The motor needs its electrical ratings, type and serial number where an electrician can read them with the motor bolted in place. The place is the side of the housing, which is painted aluminium. There the surface is truly flat only over a band 36 mm high and 76 mm long; above and below, it curves away.

It will see oil mist, coolant and wiping with rags, on a housing that gets hot in use. The text runs along the shaft and differs for each motor, so it is printed just before use. 20,000 a year; nobody should have to drill the housing for it.

Drilling is out, so the plate is a self-adhesive label. PET film resists oil and wiping far better than paper and takes print well. At 0.2 mm it is stiff enough to lay down without creases.

The flat band decides the height: 35 mm keeps both long edges on it, since an edge on the curve would spring back and lift. Along the shaft there is more room than the text needs, and 56 mm leaves a margin at both ends. The corners have a 2 mm radius, because a sharp corner is where a rag first catches and peels a label. A steel-rule die cuts the outline from the web.

The model, in build123d:

```python
"""Rating plate."""

from build123d import *

LABEL_T = 0.2
PLATE_SIZE = (56, 35)
DIAMOND_SIZE = (15, 27)
LID_LABEL = (20, 36)


def corners(x, y):
    return [(x, y), (-x, y), (-x, -y), (x, -y)]


def outline(points, plane=Plane.XY):
    """A sketch through (x, y) or (x, y, corner radius)."""
    with BuildSketch() as sketch:
        with BuildLine():
            Polyline(*[p[:2] for p in points], close=True)
        make_face()
        for x, y, radius in (p for p in points if len(p) == 3):
            fillet(sketch.vertices().sort_by_distance((x, y, 0))[0], radius)
    return plane * sketch.sketch


def rounded_box(length, width, radius):
    return [(x, y, radius) for x, y in corners(length / 2, width / 2)]


LABELS = {"rating plate": rounded_box(*PLATE_SIZE, 2), "cover label": rounded_box(*LID_LABEL, 1),
          "diamond label": [(DIAMOND_SIZE[0] / 2, 0, 1), (0, DIAMOND_SIZE[1] / 2, 0.6), (-DIAMOND_SIZE[0] / 2, 0, 1), (0, -DIAMOND_SIZE[1] / 2, 0.6)]}
points = LABELS["rating plate"]

with BuildPart() as label:
    extrude(outline(points), LABEL_T, dir=(0, 0, 1))

result = label.part
```
